The arm column of a mobile robot has an opening for tool connectors, which not every user fits. This part closes it and offers a flat field for them.

- Column: aluminium tube, 190 mm outside, 6 mm wall.
- Opening: 75 mm wide, from the tube's top end down 66 mm, lower corners R6.
- A head disc lies on the tube's top end.
- Must lie inside the tube's outline and keep clear of cables within 30 mm of the axis.
- No load but knocks and the push of a plug.
- Permanent; no gaps that let a finger in.

A curved cover would match the tube but give connectors nothing flat to sit on. I use a flat 3 mm plate behind the opening instead, laser-cut from 5052 sheet, which welds well to the tube.

At 80 mm wide, its long edges meet the 178 mm bore about 79 mm from the axis. It laps the opening by 2.5 mm on each side, and the seam can still be reached with a torch from outside. It is 74 mm high: the top is level with the tube's end, under the head disc, and the bottom laps the opening by 8 mm. There the flat plate stands up to 9.5 mm behind the round wall. That gap stops a 12 mm finger but not a slim one, which can pass a slot of over 8 mm, so a second piece of the same sheet closes it: a segment 78 mm long and 9 mm deep with its curve at R88.5, welded across the gap with its top level with the opening's lower edge. It is welded to the plate first, from below, which keeps the face flat. The 0.5 mm left to the bore lets the panel slide in from the tube's end, and is then welded from the opening.

The face lies about 15 mm inside the tube's outline, which shelters a low connector. The plate has no holes, so each user's pattern can be cut later.

CAD program (CadQuery, mm):

```python
"""Pedestal panel. Closes the connector window from inside: a flat plate, and a segment welded to it across the gap to the round wall. Drawn about the middle of the plate's outer face, with y up and z out of the column."""

import math
import cadquery as cq

PEDESTAL_D, PEDESTAL_WALL = 190, 6
PEDESTAL_WINDOW = (75, 66)
SEGMENT_PLAY = 0.5  # to the bore, so that the panel slides in


def gap_segment():
    """The segment, whose top is level with the opening's lower edge."""
    bore = PEDESTAL_D / 2 - PEDESTAL_WALL
    r, face = bore - SEGMENT_PLAY, math.sqrt(bore**2 - ((PEDESTAL_WINDOW[0] + 5) / 2) ** 2)  # both from the column's axis
    x = math.sqrt(r**2 - face**2)
    return (
        cq.Workplane("XZ")
        .workplane(offset=PEDESTAL_WINDOW[1] / 2 - 4 + 1.5)
        .moveTo(-x, 0)
        .lineTo(x, 0)
        .threePointArc((0, r - face), (-x, 0))
        .close()
        .extrude(1.5, both=True)
    )


panel = (
    cq.Workplane("XY")
    .rect(PEDESTAL_WINDOW[0] + 5, PEDESTAL_WINDOW[1] + 8)
    .extrude(-3)
    .edges("|Z")
    .fillet(1)
    .union(gap_segment())  # keeps fingers out of the gap
)

result = panel
```
